The front bearing of a servo motor sits in a hub and must not move endways. Your part holds its outer ring in from behind. Measure from the bearing's rear face, z = 0, with -z toward the rotor.

The outer ring is 52 mm across and its face reaches in to about 45.5 mm. The hub ends 0.2 mm short of that face. Four M4 screws come from the front, through the hub's bosses, on a 66 mm circle. Their tips end at z = -4, and nobody can reach behind to hold a nut.

A 40 mm shaft collar turns from z = -2 back, and the rotor proper starts at z = -5. The winding's insulators surround the place at 81.5 mm diameter. The thrust is 150 N. It runs in clean air at up to 100 °C, and we make 10,000 a year.

A flat ring does this job, so it is blanked from 4 mm S355 plate and zinc-plated. The screws come from the front and nobody can hold a nut, so the four holes are tapped in the ring itself. At 4 mm they give nearly six turns of M4, almost all used by the screws, and the ring still clears the rotor by 1 mm.

The 45 mm bore covers the whole face of the outer ring and passes the 40 mm collar with 2.5 mm all round. The outside is 76 mm: that leaves 3 mm of steel beyond each thread and almost 3 mm to the insulators.

The ring has no step. The hub stops 0.2 mm short, so a flat face bears on the bearing first and the screws clamp it. The 150 N is under 40 N a screw.

CAD program (FreeCAD, mm):

```python
"""Bearing keeper. Here z = 0 is its rotor side, the brief's z = -4; the face at z = 4 bears on the bearing."""

import FreeCAD as App
import Part
from FreeCAD import Vector
from math import cos, radians, sin

KEEPER_D, KEEPER_BORE, KEEPER_T, KEEPER_CIRCLE = 76, 45, 4, 66


def polar(r, angle):
    return r * cos(radians(angle)), r * sin(radians(angle))


KEEPER_SCREWS = [polar(KEEPER_CIRCLE / 2, 45 + 90 * k) for k in range(4)]

keeper = Part.makeCylinder(KEEPER_D / 2, KEEPER_T)
bore = Part.makeCylinder(KEEPER_BORE / 2, KEEPER_T)
screws = [Part.makeCylinder(4 / 2, KEEPER_T, Vector(x, y, 0)) for x, y in KEEPER_SCREWS]

result = keeper.cut([bore] + screws)
Part.show(result)
```
